- Closes the tail of a moving hydraulic cylinder and guides it on a fixed 80 mm rod. Stroke 100 mm.
- Oil inside at 350 bar; pipeline fluid outside at up to 200 bar. Neither may cross.
- Datum: the cylinder's tail face, 220 mm across, bore 160 mm.
- Threads in that face: twelve M16 at 95 mm radius, from 7.5 degrees.
- An oil port opens into the bore 32 to 37 mm in. The piston must stop 40 mm in.
- Four 10 mm tubes slide through at 95 mm radius: 22.5, 112.5, 202.5 and 292.5 degrees. They enter blind at assembly. Their seals lie in 13.3 mm seats in the datum face, and the gland must shut them in.
- A 10 mm dowel at 262.5 degrees and a sensor core with an M5 stud at 142.5, same radius.
- Behind the datum, a sliding ring leaves a bore of 238 mm. At the datum it narrows to 220.4 mm: there the gland must catch it and draw it along with the cylinder.
- Six a year.

Oil pushes the gland off with 15,080 mm² × 35 MPa = 528 kN, or 44 kN on each of twelve M16 screws, about 280 MPa. The flange is 236 mm across and 28 mm thick, so their heads sink in and leave 11 mm beneath.

I turn it from 42CrMo4 and nickel plate it. Bore, seal grooves and spigot come from one chucking, which keeps the rod true to the cylinder.

Two rod U-cups stand back to back, because pressure can come from either side: one faces the oil, the other the pipeline. A wiper and a 15 mm guide ring lie outside them. The 80.4 mm bore stays off the rod. Two O-rings with back-up rings seal the 159.9 mm spigot.

The spigot reaches 40 mm in and is the piston's stop. Its last 10 mm narrows to 148 mm, so it never covers the oil port. The tube holes are 10.3 mm with a coned mouth, to catch tubes that go in unseen.

The part in build123d (millimetres):

```python
"""Gland. Z = 0 is its outer face, 28 mm behind the datum, and Z points into the cylinder."""

from collections import namedtuple
from math import cos, radians, sin
from build123d import *

UP, DOWN = (0, 0, 1), (0, 0, -1)
STANDING = (Align.CENTER, Align.CENTER, Align.MIN)
COARSE = {3: 0.5, 4: 0.7, 5: 0.8, 6: 1, 8: 1.25, 10: 1.5, 12: 1.75, 16: 2, 24: 3}
CLEARANCE = {3: 3.4, 5: 5.5, 6: 6.6, 8: 9, 10: 11, 12: 13.5, 16: 17.5}
COUNTERBORE = {5: (10, 5.5), 6: (11, 6.5), 8: (15, 8.5), 10: (17, 10.5), 12: (20, 13), 16: (26, 17)}
Holes = namedtuple("Holes", "what points ways d depth pitch seat through")


def polar(r, angle, z=0):
    return r * cos(radians(angle)), r * sin(radians(angle)), z


def around(count, first=0):
    return [first + 360 * k / count for k in range(count)]


def ring_of(count, r, z=0, first=0):
    return [polar(r, a, z) for a in around(count, first)]


def level(spots, z):
    return [(p[0], p[1], z) for p in spots]


def drilled(what, points, way, d, depth, seat=None, through=False, pitch=0):
    """Holes that enter at points. way: one direction, or one for each; seat: a counterbore's (d, depth)."""
    return Holes(what, points, way if isinstance(way, list) else [way] * len(points), d, depth, pitch, seat, through)


def tapped(what, points, way, m, depth, pitch=0, through=False):
    return drilled(what, points, way, m, depth, None, through, pitch or COARSE[m])


def screw_holes(what, points, way, m, depth, sunk=True):
    return drilled(what, points, way, CLEARANCE[m], depth, COUNTERBORE[m] if sunk else None, True)


def core_d(h):
    return round(h.d - h.pitch + 0.001, 1) if h.d != 12 else 10.2


def core_depth(h):
    return h.depth + 3 * h.pitch


def cut_holes(*patterns):
    for h in patterns:
        steps = [(h.d, h.depth)]
        if h.seat:
            steps.append(h.seat)
        if h.pitch and not h.through:
            steps.append((core_d(h), core_depth(h)))
        with Locations(*[Plane(p, z_dir=w).location for p, w in zip(h.points, h.ways)]):
            for d, depth in steps:
                Cylinder(d / 2, depth, align=STANDING, mode=Mode.SUBTRACT)


def chamfered(profile):
    points = []
    for k, (r, z, *size) in enumerate(profile):
        if not size:
            points.append((r, z))
            continue
        for other in profile[k - 1], profile[k + 1]:
            p = Vector(r, z) + (Vector(*other[:2]) - Vector(r, z)).normalized() * size[0]
            points.append((round(p.X, 3), round(p.Y, 3)))
    return points


def sides(*profile):
    """A profile whose first and last points only give the direction of the end faces."""
    return chamfered(profile)[1:-1]


def half_section(outside, inside=None, grooves=()):
    inside = inside or [(0, outside[0][1]), (0, outside[-1][1])]
    with BuildSketch(Plane.XZ) as section:
        Polygon(*outside, *inside[::-1], align=None)
        for z, width, root, mouth in grooves:
            Polygon(*sorted([(root, z), (mouth, z)]), *sorted([(root, z + width), (mouth, z + width)])[::-1], align=None, mode=Mode.SUBTRACT)
    return section.sketch


def tube_sides(d, length, edge, bore=False):
    face = d / 2 + (5 if bore else -5)
    return sides((face, 0), (d / 2, 0, edge), (d / 2, length, edge), (face, length))


CORD_GROOVE = 4.8
CORD_DEPTH = 2.7
CORD_BACKING = 1.4


def o_grooves(d, *starts, backing=0):
    return [(z, CORD_GROOVE + backing, d / 2 - CORD_DEPTH, d / 2) for z in starts]


PLAY = 0.05
GLAND_FLANGE = 28
BORE = 160
ROD_D = 80
SPIGOT_D = BORE - 0.1
SPIGOT_NOSE_D = 148
SPIGOT_NOSE_L = 10
GLAND_D = 236
GLAND_L = 68
WAY_R = 95
SET_WAY, UNSET_WAY, ANNULUS_WAY, LINE_WAY = WAYS = [202.5, 292.5, 22.5, 112.5]
TUBE_D = 10
SENSOR_ANGLE = 142.5
GLAND_BOLT_SPOTS = ring_of(12, WAY_R, 0, 7.5)
WAY_SPOTS = [polar(WAY_R, a) for a in WAYS]
DOWEL_D = 10
DOWEL_L = 24
DOWEL_SUNK = 14
DOWEL_ROOM = DOWEL_L - DOWEL_SUNK + 0.2  # the gland's blind hole shuts the dowel in
TAIL_DOWEL = drilled("gland dowel", [polar(WAY_R, 262.5)], UP, DOWEL_D, DOWEL_SUNK)
GLAND_OUT = sides((0, 0), (GLAND_D / 2, 0, 1), (GLAND_D / 2, GLAND_FLANGE, 1), (SPIGOT_D / 2, GLAND_FLANGE), (SPIGOT_D / 2, GLAND_L - SPIGOT_NOSE_L, 1),
                  (SPIGOT_NOSE_D / 2, GLAND_L - SPIGOT_NOSE_L), (SPIGOT_NOSE_D / 2, GLAND_L, 1), (0, GLAND_L))
GLAND_BORE = ROD_D + 0.4
GLAND_IN = tube_sides(GLAND_BORE, GLAND_L, 0.5, bore=True)
GLAND_GROOVES = o_grooves(SPIGOT_D, 34, 45, backing=CORD_BACKING)
GUIDE_W = 15
GUIDE_WALL = 1.5
ROD_SEAL = (80, 95, 10)
WIPER = (80, 88, 6)
WIPER_GROOVE = (3, WIPER[2] + 0.2, WIPER[1] / 2, ROD_D / 2)
ROD_GUIDE_GROOVE = (13, GUIDE_W + 0.2, ROD_D / 2 + GUIDE_WALL, ROD_D / 2)
ROD_SEAL_GROOVES = [(z, ROD_SEAL[2] + 1, ROD_SEAL[1] / 2, ROD_D / 2) for z in (32, 49)]  # back to back: one cup faces the pipeline, one the oil
GLAND_SCREWS = screw_holes("gland screws", GLAND_BOLT_SPOTS, UP, 16, GLAND_FLANGE)
GLAND_TUBE_HOLES, TUBE_LEAD_IN = drilled("tube holes", WAY_SPOTS, UP, TUBE_D + 0.3, GLAND_FLANGE, through=True), 1
GLAND_DOWEL = drilled("dowel", level(TAIL_DOWEL.points, GLAND_FLANGE), DOWN, DOWEL_D + PLAY, DOWEL_ROOM)
GLAND_SENSOR_TAP = tapped("sensor core", [polar(WAY_R, SENSOR_ANGLE)], UP, 5, 10)

with BuildPart() as gland:
    revolve(half_section(GLAND_OUT, GLAND_IN, [*GLAND_GROOVES, WIPER_GROOVE, ROD_GUIDE_GROOVE, *ROD_SEAL_GROOVES]), Axis.Z)
    cut_holes(GLAND_SCREWS, GLAND_TUBE_HOLES, GLAND_DOWEL, GLAND_SENSOR_TAP)
    with Locations(*WAY_SPOTS):
        Cone(GLAND_TUBE_HOLES.d / 2 + TUBE_LEAD_IN, GLAND_TUBE_HOLES.d / 2, TUBE_LEAD_IN, align=STANDING, mode=Mode.SUBTRACT)

result = gland.part
```
